Along the open side of a robot's electronics shelf, people reach in past a bare 4 mm aluminium edge, close to boards on a 24 V supply that can rise to 31 V. A guard is wanted there, so that the hand meets something blunt and insulating first. Take the shelf's edge and the guard's middle as datum. Two M4 threads in the shelf lie 14 mm inside the edge, 55 mm to either side. A connector begins 75 mm to one side, an amplifier rack stands 40 mm inside the edge, and the deck above ends 20 mm outside it. Someone may lean on the guard with 100 N. One a year, indoors.

Phenolic laminate insulates, takes knocks and is cut from sheet, so one flat block is enough. It is 10 mm thick, 34 mm wide and 142 mm long.

The width is split about the shelf's edge. 10 mm stands outside, so a hand meets the block before the metal, yet it stays 10 mm inside the deck's side. The other 24 mm lies on the shelf and stops 16 mm short of the rack. The length leaves 4 mm to the connector.

Leaning on the overhang tips the block about the shelf's edge. 100 N × 10/14 gives 71 N, shared by two M4 screws, which is little. The holes are plain 4.5 mm, because the threads are in the shelf. The corners are rounded to 4 mm for the hand's sake. Cut laminate is also sharp round the top and the underside, and with square edges there the block would not be blunt where the hand meets it. Those edges are therefore broken by 1 mm.

The part in build123d (millimetres):

```python
"""Edge cleat, about its middle, lying on the shelf at z = 0. The shelf's edge is at y = -7, and +y points in over the shelf."""

from build123d import *

CLEAR = {3: 3.4, 4: 4.5, 5: 5.5, 6: 6.6, 8: 9, 10: 11}  # ISO 273 clearance holes


def grid(xs, ys):
    return [(x, y) for x in xs for y in ys]


def both(size):
    return (-size, size)


CLEAT = (142, 34, 10)
CLEAT_BREAK = 1  # cut laminate is sharp, and a hand meets these edges
CLEAT_HOLES = grid(both(55), (7,))
UP = (Align.CENTER, Align.CENTER, Align.MIN)
CUT = Mode.SUBTRACT
MIDDLE = ((0, 0),)


def disc(d, z0, z1, at=MIDDLE, on=Plane.XY, mode=Mode.ADD):
    with Locations(*[on.location * Pos(x, y, min(z0, z1)) for x, y in at]):
        Cylinder(d / 2, abs(z1 - z0), align=UP, mode=mode)


def slab(sketch, z0, z1, on=Plane.XY, mode=Mode.ADD):
    extrude(on.offset(z0) * sketch, amount=z1 - z0, dir=on.z_dir, mode=mode)


def hole(d, z0, z1, at=MIDDLE, on=Plane.XY):
    disc(d, z0, z1, at, on, CUT)


def rounded(length, width, radius, at=MIDDLE):
    with BuildSketch() as sketch:
        with Locations(*at):
            RectangleRounded(length, width, radius)
    return sketch.sketch


with BuildPart() as cleat:
    slab(rounded(*CLEAT[:2], 4), 0, CLEAT[2])
    for face in (0, -1):  # round the underside, then round the top
        chamfer(cleat.edges().group_by(Axis.Z)[face], CLEAT_BREAK)
    hole(CLEAR[4], 0, CLEAT[2], CLEAT_HOLES)

result = cleat.part
```
